A drone's camera tray tilts on two identical stub axles, 600 a year, each fixed to a 3 mm side cheek whose inner face is the datum. Going outward, the axle passes an 8 mm bore in the cheek and, on one side, in an 11 mm thick belt pulley against it, then carries a 6 x 13 x 5 mm ball bearing whose inner ring begins at 15.9 mm, and on the other side turns a sensor with a 4 mm D-shaped bore, flat 1.5 mm from the axis, between 29.5 and 36.4 mm. Three M3 screws at 8 mm radius join axle, cheek and pulley; a hard landing loads each axle with 26 N, the belt pulls up to 116 N, and the axle must draw out inward to change the belt.

Everything sits on one axis and the diameters fall from 8 to 6 to 4 mm going outward, so a stepped turned pin suits it and, with a sliding fit in the bearing, withdraws inward in one pull.

A 24 x 3 mm flange bears on the cheek's inner face and takes the three screws. The 7.95 mm shank centres cheek and pulley. It ends in a shoulder at 15.8 mm, which leaves 0.1 mm of play before the bearing. The journal follows, then a 3.95 mm tip with an 8 mm long milled flat for the sensor. The journal is drawn at 5.985 mm, and its finished size must lie between 5.98 and 5.99 mm. A bearing's bore may be 0.008 mm under 6 mm, so a full 6 mm journal could stick and drag the bearing along; this one keeps 0.002 mm of play in the smallest bore and at most 0.02 mm in the largest.

Taking landing and belt load together at the bearing, the shank's root sees 142 N x 18.4 mm = 2.6 N m, or 53 MPa. Aluminium 6061-T6 carries that with a wide margin. Both axles have the flat, though only one turns a sensor, so there is a single part to stock.

CAD program (CadQuery, mm):

```python
"""Tilt axle. The flange bears on the cheek at z = 0; the flat at the end turns the potentiometer."""

import cadquery as cq

M3_CLEAR = 3.2
LEAD_IN = 0.3
BEARING, BEARING_FLANGE = (6, 13, 5), (15, 1.1)  # F686 flanged ball bearing: bore, outside and width; its flange's diameter and thickness
BLOCK_X = 125
CHEEK_X = 108
AXLE_FLANGE, AXLE_D, AXLE_SCREW_R, AXLE_END, AXLE_FLAT = (24, 3), 8, 8, (4, 14), 1.5
AXLE_SHOULDER = BLOCK_X - BEARING_FLANGE[1] - CHEEK_X - 0.1
JOURNAL_D = BEARING[0] - 0.015  # slides in the bearing; finished size 5.98 to 5.99

AXLE_JOURNAL = AXLE_SHOULDER + BEARING[2] + 3
AXLE_PROFILE = [(AXLE_FLANGE[0] / 2, -AXLE_FLANGE[1]), (AXLE_FLANGE[0] / 2, 0), (AXLE_D / 2 - 0.025, 0), (AXLE_D / 2 - 0.025, AXLE_SHOULDER - LEAD_IN),
                (AXLE_D / 2 - 0.025 - LEAD_IN, AXLE_SHOULDER), (JOURNAL_D / 2, AXLE_SHOULDER), (JOURNAL_D / 2, AXLE_JOURNAL - 0.5),
                (JOURNAL_D / 2 - 0.5, AXLE_JOURNAL), (AXLE_END[0] / 2 - 0.025, AXLE_JOURNAL), (AXLE_END[0] / 2 - 0.025, AXLE_JOURNAL + AXLE_END[1] - 2.5),
                (AXLE_END[0] / 2 - 0.325, AXLE_JOURNAL + AXLE_END[1] - 2.2)]
AXLE_FLAT_LENGTH = 8

tip = AXLE_PROFILE[-1][1]
axle = (
    cq.Workplane("XZ")
    .polyline([(0, -AXLE_FLANGE[1]), *AXLE_PROFILE, (0, tip)])
    .close()
    .revolve(360, (0, 0), (0, 1))
)
flat = cq.Workplane("XY", origin=(AXLE_FLAT - 0.03, 0, tip - AXLE_FLAT_LENGTH)).box(
    AXLE_END[0], AXLE_END[0], AXLE_FLAT_LENGTH, centered=(False, True, False)
)
screws = (
    cq.Workplane("XY")
    .polarArray(AXLE_SCREW_R, 0, 360, 3)
    .circle(M3_CLEAR / 2)
    .extrude(-AXLE_FLANGE[1])
)

result = axle.cut(flat).cut(screws)
```
